This plate is the seat on which a robot is bolted to its welded stand. Datum: the robot's upright axis, on the seating face, X to the right and Y away from its connector panel.

The robot's foot covers x ±288 and y −340 to 288; the housing before it may overhang, but it is open below, and its hollow reaches to y = −393 over x ±221. Its M20 screws stand at (±250, −255), (±250, −180), (±250, 175) and (±175, 250), and reach 26 mm below the face. Two 12 mm dowels at (212, 212) and (−205, −217) stick out 15 mm. Below, a tube of 500 mm outside and 480 inside is welded on; it is shut at the bottom. Cables hang down in front beyond y = −415, so stop short of that.

In a crash one screw pulls with 25 kN. The foot must sit flat without shims. One per stand, ordered singly, for a dusty booth.

S235 plate welds to the tube and can be flame-cut for a single order. The outline is 720 × 785 mm, which leaves at least 65 mm round the foot and ends 10 mm short of the cables. It isn't centred on the robot's axis: the rear edge lies at y = 380, but the front edge at y = −405, where it reaches 12 mm under the housing's front wall. A centred plate of 720 × 760 mm would hold the foot as well, but it ends 13 mm short of that wall, and leaves a slot of 13 × 442 mm through which the booth's dust gets at the wiring.

The worst screws are the corner pair, 107 mm outside the tube. There 25 kN bends the plate with 2.7 kN·m; spread over a 200 mm strip 28 mm thick, that is about 100 MPa. The same 28 mm takes the screws' 26 mm of thread, so the holes are tapped right through and nothing sticks out below.

Welding pulls a plate out of flat. So it is only roughed when loose, and the seat is ground in one holding on the finished stand. Threads and dowel holes follow, in a jig that matches the foot. The dowel holes are 16 mm deep. A 200 mm hole in the middle vents the tube, which would otherwise be shut at both ends during welding.

The model, in CadQuery:

```python
"""Top plate."""

import cadquery as cq


def grid(xs, ys):
    return [(x, y) for y in ys for x in xs]


DRILL_POINT = 0.3
TOP_PLATE = (720, 785, 28)
TOP_PLATE_Y = -12.5  # the outline's middle; the front edge reaches under the housing's front wall and keeps dust out
TOP_VENT = 200
BASE_BOLT = 20
BASE_BOLTS = grid((-250, 250), (-255, -180, 175)) + grid((-175, 175), (250,))
BASE_DOWELS = [(212, -212), (-205, 217)]  # seen from below; they place the robot on its pedestal
DOWEL = (12, 40, 25)


def dowel_socket(dowel):
    """The hole of the piece that is put over a dowel, jig reamed to the drill's cone."""
    r, deep = dowel[0] / 2, dowel[1] - dowel[2] + 1
    core = r - 0.1
    return (
        cq.Workplane("XZ")
        .polyline([(0, 0), (r, 0), (r, -deep), (core, -deep), (0, -deep - DRILL_POINT * 2 * core)])
        .close()
        .revolve(360, (0, 0, 0), (0, 1, 0))
    )


plate = (
    cq.Workplane("XY", origin=(0, TOP_PLATE_Y, 0))
    .rect(*TOP_PLATE[:2])
    .extrude(-TOP_PLATE[2])
    .edges("|Z")
    .fillet(12)
    .faces(">Z")
    .workplane(origin=(0, 0, 0))
    .hole(TOP_VENT)
    .pushPoints(BASE_BOLTS)
    .hole(BASE_BOLT)
)

socket = dowel_socket(DOWEL)
for x, y in BASE_DOWELS:
    plate = plate.cut(socket.translate((x, -y, 0)))

result = plate
```
